We need a standing surface at one end of a travel car. Measure from the car's slewing axis, along the car. Two beams run lengthwise, with outer faces 570 mm to each side of the centreline, each 101.6 mm wide. At 998 mm they meet an end truck, which reaches to 1,385 mm and is 757 mm wide to each side. Beams and truck are level on top. So are the gussets in the outer corners between them, which reach 150 mm along the beam and 187 mm along the truck. A floor plate ends at 540 mm, and yours carries on from there to the car's end. Fitters stand on it with tools and parts: take 150 kg at any point. It shouldn't feel springy. The edges must leave room for a weld on the truck. Twelve a year, indoors.

Between the beams the plate spans 1,140 − 2 × 101.6 = 937 mm, and it is 458 mm deep before it reaches the truck. As a simple strip, 9.5 mm plate sinks 1,500 × 937³ / (48 × 206,000 × 33,000) = 3.8 mm under 150 kg. At 6.35 mm it would sink about 13 mm, which a fitter would feel. The stress at 9.5 mm is about 51 MPa.

One T-shaped piece covers beams and truck, since their tops are level. It is 1,140 mm wide over the beams, flush with their outer faces. At 1,000 mm, just past the truck's inner face, it widens to 1,490 mm. On the truck it stops 12 mm short of the end and the sides, which leaves a ledge for the weld. At the truck's inner face only 2 mm is left, so the weld there lies on the gussets.

It is laser-cut from S355 and painted with the car. Smooth painted steel is slippery underfoot, and fitters stand here with tools and parts in their hands. So grit is strewn into the last coat while it is wet, over the whole top.

CAD program (CadQuery, mm):

```python
"""Tread plate. y = 0 is its edge at the floor plate, 540 from the slewing axis; z = 0 is its underside, on the beams. The last coat of paint on its top has grit in it."""

import cadquery as cq

T5 = 4.76
T10 = 9.53
NOSE = 12  # ledge for the weld, at the truck's end and sides
CAR_L = 2320
CAR_W = 1524
CAR_Y0 = -935
CAR_Y1 = CAR_Y0 + CAR_L
TRUCK_L = CAR_W - 2 * T5
WAIST_W = 1140
FLOOR_Y1 = 540
TREAD_STEP_Y = 1000

step_y = TREAD_STEP_Y - FLOOR_Y1
end_y = CAR_Y1 - FLOOR_Y1 - NOSE

plate = (
    cq.Workplane("XY")
    .box(WAIST_W, step_y, T10, centered=(True, False, False))
    .union(
        cq.Workplane("XY", origin=(0, step_y, 0))
        .box(TRUCK_L - 2 * NOSE, end_y - step_y, T10, centered=(True, False, False))
    )
)

result = plate
```
